Outer body of a cube that is taped down and presses buttons with a sliding arm. Datum: cube centre; x forward, z up; mm.
- Arm: neck 7.2 wide and 3.1 high, top at z = 14.7, moves down 12, with 0.3 overrun at each end. Its block, 7.2 × 14.8, must pass out through the front from inside.
- Slider behind the front wall: plate 10 wide, x = 14.2 to 15.5; needs guiding sideways and in front.
- Gearbox: 31.2 square, front face at x = 10.9, fixed from behind by two 1.7 mm tapping screws at (y, z) = (−12.3, −11) and (9.2, 12.3), reaching x = 15.8. Its output pinion, pressed on in front at (5.9, 0.6), ends at x = 14.05 and must not work off.
- Rear cover meets it at x = −14.25: lip 31.7 square, beads 10 wide and 0.29 high, top and bottom, at x = −13.65, y = −2.
- Gearbox and lip both have the corner at −y, −z cut off by 2.
- Tape 27 square on the base.
- Button force 20 N upward at x = 25.
- Body within 40 × 40 × 40; white, visible, indoors.
- 300,000 a year.

The body has to look seamless and still guide a slider, so it is one ABS moulding, open at the rear. The core draws out that way with 0.5° of draft.

- The front wall is 1.6 mm thick. Its slot is 15.7 mm high: neck 3.1, stroke 12 and two overruns of 0.3. That also lets the 14.8 mm block through.
- Two ribs, 10.3 mm apart, leave the slider plate 0.15 mm a side.
- Two bosses and two rests carry the gearbox at x = 10.9. The screws reach 4.9 mm into the bosses, and the pilots stop 0.85 mm short of the front face, so nothing shows.
- One corner of the cavity is filled, so gearbox and cover go in one way only.
- Grooves 0.25 mm deep take the cover's beads. They are undercuts to the core: once the mould's slides have opened, the walls spring out 0.25 mm a side and strip off it.
- Four raised arcs on the base show where the tape goes.
- A hairline round the front hides the step where mould slides meet the cavity.

CAD program (CadQuery, mm):

```python
"""Shell."""

from math import radians, tan
import cadquery as cq

CUBE = 34.5
HALF = CUBE / 2
EDGE_R = 3.0
SEAM_X = EDGE_R - HALF  # the rear cover begins where the edge radius does
SEAM_W, SEAM_DEEP = 0.15, 0.1  # hairline where the front radius begins
DRAFT = 0.5
WALL = 1.6
ROOM = HALF - WALL  # half the cavity, at the front wall
ROOM_R = 1.2
KEY = 2.0  # one corner of the cavity is filled, so cover and drive go in one way only
MOUTH = ROOM + (ROOM - SEAM_X) * tan(radians(DRAFT))
EMBED = 0.2  # ribs and bosses start this far inside the wall
TAPE = 27.0
TAPE_R = 2.5
MARK_GAP, MARK_W, MARK_H = 0.2, 0.5, 0.2  # corner arcs that place the tape
BEAD_X = -13.65
BEAD_Y = -2.0
BEAD_W = 10.0
GROOVE_DEEP = 0.25
BEAD_TOP, ON_ANGLE, HOLD_ANGLE = 0.4, 25, 50
STROKE = 12.0
OVERTRAVEL = 0.3  # from each end of the stroke to the hard stop
ARM_TOP = 14.7
NECK_T = 3.1
SLOT_W, SLOT_H, SLOT_R = 8.4, NECK_T + STROKE + 2 * OVERTRAVEL, 0.7
SLOT_Z = ARM_TOP + OVERTRAVEL - SLOT_H / 2
SLIDE_PLAY = 0.15
CASE_X = 10.9  # front face of the gear case
SHUTTER_W = 10.0
RIB_T, GUIDE_H = 1.1, 1.3
CASE_WALL = 1.0
SCREW_D = 1.7
PILOT_D = 1.35
PILOT_L = 5.5
BOSS_D = 3.6
SHELL_SCREWS = [(-12.3, -11.0), (9.2, 12.3)]
RESTS, REST_L = [(8.0, -12.5), (-8.5, 12.5)], 3.0  # the gear case stands on these and on the two bosses
ROOT_R = 0.4


def across(x, y=0, z=0):
    """The plane square to X at x; its own axes are Y and Z."""
    return cq.Workplane("YZ", origin=(x, y, z))


def rounded(width, height, radius):
    """A rounded rectangle."""
    return cq.Sketch().rect(width, height).vertices().fillet(radius)


def bead_section(height, top):
    """A snap bead or its groove, from the rear edge of its top."""
    return [(-(height + EMBED) / tan(radians(HOLD_ANGLE)), -EMBED), (top + (height + EMBED) / tan(radians(ON_ANGLE)), -EMBED),
            (top, height), (0, height)]


def shell_room():
    # The drafted cavity of the shell
    return (
        across(SEAM_X)
        .polyline([(KEY - MOUTH, -MOUTH), (MOUTH, -MOUTH), (MOUTH, MOUTH), (-MOUTH, MOUTH), (-MOUTH, KEY - MOUTH)])
        .close()
        .extrude(ROOM - SEAM_X, taper=DRAFT)
        .edges("not <X")
        .fillet(ROOM_R)
    )


shell = (
    cq.Workplane("XY")
    .box(HALF - SEAM_X, CUBE, CUBE, centered=(False, True, True))
    .translate((SEAM_X, 0, 0))
    .edges("not <X")
    .fillet(EDGE_R)
    .cut(shell_room())
)

# Slot for the arm
shell = shell.cut(across(HALF, 0, SLOT_Z).placeSketch(rounded(SLOT_W, SLOT_H, SLOT_R)).extrude(-EDGE_R))

# Guide ribs for the slider; one also shuts the output pinion in
guide_y = SHUTTER_W / 2 + SLIDE_PLAY + RIB_T / 2
shell = shell.union(
    across(ROOM + EMBED)
    .pushPoints([(-guide_y, 0), (guide_y, 0)])
    .rect(RIB_T, 2 * (ROOM - ROOM_R))
    .extrude(-GUIDE_H - EMBED)
)

# Bosses and rests that carry the drive
shell = shell.union(
    across(CASE_X).pushPoints(SHELL_SCREWS).circle(BOSS_D / 2).extrude(ROOM - CASE_X + EMBED, taper=-DRAFT)
)
for y, z in RESTS:
    shell = shell.union(
        across(CASE_X, y, z)
        .placeSketch(rounded(CASE_WALL, REST_L, ROOT_R))
        .extrude(ROOM - CASE_X + EMBED, taper=-DRAFT)
    )
shell = (
    shell.edges()
    .filter(lambda edge: any((edge.Center() - cq.Vector(ROOM, y, z)).Length < BOSS_D / 2 for y, z in SHELL_SCREWS))
    .fillet(ROOT_R / 2)
)
shell = (
    shell.copyWorkplane(cq.Workplane(cq.Plane((CASE_X, 0, 0), (0, 1, 0), (-1, 0, 0))))
    .pushPoints([(y, -z) for y, z in SHELL_SCREWS])
    .cskHole(PILOT_D, SCREW_D + 0.1, 90, depth=PILOT_L)
)

# Grooves for the cover's beads
wall_z = MOUTH - (BEAD_X - SEAM_X) * tan(radians(DRAFT))
groove = (
    cq.Workplane("XZ", origin=(BEAD_X, BEAD_Y, wall_z))
    .polyline(bead_section(GROOVE_DEEP, BEAD_TOP + 0.3))
    .close()
    .extrude(BEAD_W / 2 + 0.5, both=True)
)
shell = shell.cut(groove).cut(groove.mirror("XY", (0, 0, 0)))

# Corner marks for the tape
tape_face = cq.Workplane("XY", origin=(0, 0, -HALF))
mark_in = TAPE + 2 * MARK_GAP
mark_out = mark_in + 2 * MARK_W
marks = (
    tape_face.placeSketch(rounded(mark_out, mark_out, TAPE_R + MARK_GAP + MARK_W))
    .extrude(-MARK_H)
    .cut(tape_face.placeSketch(rounded(mark_in, mark_in, TAPE_R + MARK_GAP)).extrude(-MARK_H))
    .cut(tape_face.rect(CUBE, TAPE - 2 * TAPE_R).extrude(-MARK_H))
    .cut(tape_face.rect(TAPE - 2 * TAPE_R, CUBE).extrude(-MARK_H))
)
shell = shell.union(marks)

# Hairline round the front, which hides the step between slides and cavity
hairline = (
    across(-SEAM_X)
    .rect(2 * CUBE, 2 * CUBE)
    .extrude(-SEAM_W)
    .cut(
        across(-SEAM_X)
        .placeSketch(rounded(CUBE - 2 * SEAM_DEEP, CUBE - 2 * SEAM_DEEP, EDGE_R - SEAM_DEEP))
        .extrude(-SEAM_W)
    )
)
shell = shell.cut(hairline)

result = shell
```
